Lower of two plates that clamp a drone's eight arm spars. Datum: plate centre, y to the nose, bearings clockwise from y.

- Spars on top, 40 mm wide, at bearings 39, 73, 107, 141, 219, 253, 287 and 321°. M5 bolts at radii 170, 258 and 360. Epoxy bonds the spars to the plate as well, because friction under the bolts would let each arm's 9 kN slip.
- M5 posts: (0, ±256), (±48, ±128).
- Skin brackets below, M4: (±190, −106), (±190, −134).
- M6 insulators: (0, ±22), (±70, 0), (±60.5, ±93.8), (±102.6, ±43.9).
- A switch shaft, 8 mm square, passes at (92, −260).
- Keel channels lie underneath at x = ±145 to ±175.
- Load: each arm lifts 430 N at radius 2,000. The plates' middles are 82.5 mm apart.
- Every gram costs flight time.
- Damp air.
- 60 a year.

When the arms lift, this plate is in tension. The four arms of one side give 430 N × 6.34 m (their levers added) = 2,730 N m about the centre line, or 33 kN over 82.5 mm.

That allows a thin sheet of a strong alloy: 2.5 mm of 7075, laser-cut. The outline runs out beyond the last spar bolts and dips between the arms.

Most of the middle is cut away to save mass, in rounded windows with 25 mm corners and round holes. The narrowest cut through the middle, near x = 35, keeps about 287 mm of metal: 33,000 / (287 × 2.5) = 46 MPa. Even three times that at a hole's edge is far below the alloy's 500. One rear window also passes the switch shaft.

Bolt holes are 5.5 mm and insulator holes 6.6 mm. The four bracket holes are 5.4 mm for self-clinching M4 nuts, because 2.5 mm is little depth for a thread. They are drilled in a jig; anodising keeps off damp. The nuts must be the hardened stainless kind made for stainless sheet, good to about HRB 90: 7075-T6 has about 87, and ordinary steel ones clinch only up to 80.

CAD program (FreeCAD, mm):

```python
"""Bottom plate."""

import FreeCAD as App
import Part
from FreeCAD import Vector
from math import cos, radians, sin, tan


def polar(r, bearing, side=0):
    """A point r out along a bearing (clockwise from the nose), and side to the left of that line."""
    s, c = sin(radians(bearing)), cos(radians(bearing))
    return r * s - side * c, r * c + side * s


def four(x, y):
    return [(x, y), (x, -y), (-x, -y), (-x, y)]


def across_y(half):
    """A whole outline from its right half."""
    return [*half, *[(-x, *rest) for x, *rest in half[::-1] if x]]


def across_x(half):
    """A whole outline from its front half."""
    return [*half, *[(x, -y, *rest) for x, y, *rest in half[::-1] if y]]


BEARINGS = (39, 73, 107, 141, 219, 253, 287, 321)
CLEAR = {3: 3.4, 4: 4.5, 5: 5.5, 6: 6.6, 8: 9}
CLINCH = {3: (4.2, 6.3, 1.5), 4: (5.4, 7.9, 2), 5: (6.4, 8.7, 2)}  # self-clinching nuts: hole, body, height
BAND_Y = -106
BAND_SCREWS_Y = (BAND_Y + 28, BAND_Y - 28)
SPAR_BOLTS = (170, 258, 360)
POSTS = [(0, 256), (0, -256), *four(48, 128)]  # keep the top plate from buckling under the arms' 33 kN
LANE = 12
PLATE_T = 2.5
PLATE = [(0, 345), (170, 345, 30), (*polar(380, 39, -30), 15), (268, 185, 80), (*polar(380, 73, 26), 15), (*polar(380, 73, -26), 15), (312, 0, 50)]
BRACKET_SCREWS = [(190, BAND_Y), (190, BAND_SCREWS_Y[1])]
BUS_STUDS = [(0, 22), (0, -22)]
PLUS_STUDS = [(70, 0), (-70, 0)]
ARM_FUSE_AT = 69
ARM_FUSE_PITCH = 42
SIDES = [1 if b % 180 < 90 else -1 for b in BEARINGS]  # on which side of a spar's line its insulator stands; 1 is left, looking outward


def outline(corners):
    """A face through (x, y, corner radius)."""
    arcs = []
    for a, b, c in zip(corners[-1:] + corners[:-1], corners, corners[1:] + corners[:1]):
        corner, radius = Vector(b[0], b[1], 0), b[2]
        u = (corner - Vector(a[0], a[1], 0)).normalize()
        v = (Vector(c[0], c[1], 0) - corner).normalize()
        half = u.getAngle(v) / 2
        start = corner - u * (radius * tan(half))
        middle = corner + (v - u).normalize() * (radius / cos(half) - radius)
        end = corner + v * (radius * tan(half))
        arcs.append((start, middle, end))
    edges = []
    for arc, following in zip(arcs, arcs[1:] + arcs[:1]):
        edges.append(Part.Arc(*arc).toShape())
        edges.append(Part.LineSegment(arc[2], following[0]).toShape())
    return Part.Face(Part.Wire(edges))


def bores(places, d):
    """Holes along z of each place, both ways through."""
    return [Part.makeCylinder(d / 2, 400, Vector(x, y, -200)) for x, y in places]


def windows(places, length, width, radius):
    """Rounded rectangular openings through the plate, centred on each place."""
    cutters = []
    for x, y in places:
        face = outline([(x + dx, y + dy, radius) for dx, dy in four(length / 2, width / 2)])
        face.translate(Vector(0, 0, -1))
        cutters.append(face.extrude(Vector(0, 0, PLATE_T + 2)))
    return cutters


SPAR_PLACES = [polar(r, b) for b in BEARINGS for r in SPAR_BOLTS]
BRACKET_PLACES = [(s * x, y) for s in (1, -1) for x, y in BRACKET_SCREWS]
LUG_STUDS = [polar(ARM_FUSE_AT + ARM_FUSE_PITCH, b, side * LANE) for b, side in zip(BEARINGS, SIDES)]
FLOOR_POSTS = BUS_STUDS + PLUS_STUDS + LUG_STUDS


def plate_plan():
    """What both centre plates share: outline, bolt holes and lightening holes."""
    plan = outline(across_y(across_x(PLATE)[1:-1])).extrude(Vector(0, 0, PLATE_T))
    return plan.cut(bores(SPAR_PLACES + POSTS, CLEAR[5]) + bores([(245, 0), (-245, 0)], 84))


plate = plate_plan().cut(
    bores([polar(245, 56), polar(245, -56)], 84)
    + bores(four(178, 268), 48)
    + windows([(0, 180), (0, -180)], 130, 80, 25)
    + windows(four(78, 275), 100, 80, 25)
    + windows([(0, 72), (0, -72)], 86, 70, 25)
    + bores(FLOOR_POSTS, CLEAR[6])
    + bores(BRACKET_PLACES, CLINCH[4][0])
)

result = plate
Part.show(result)
```
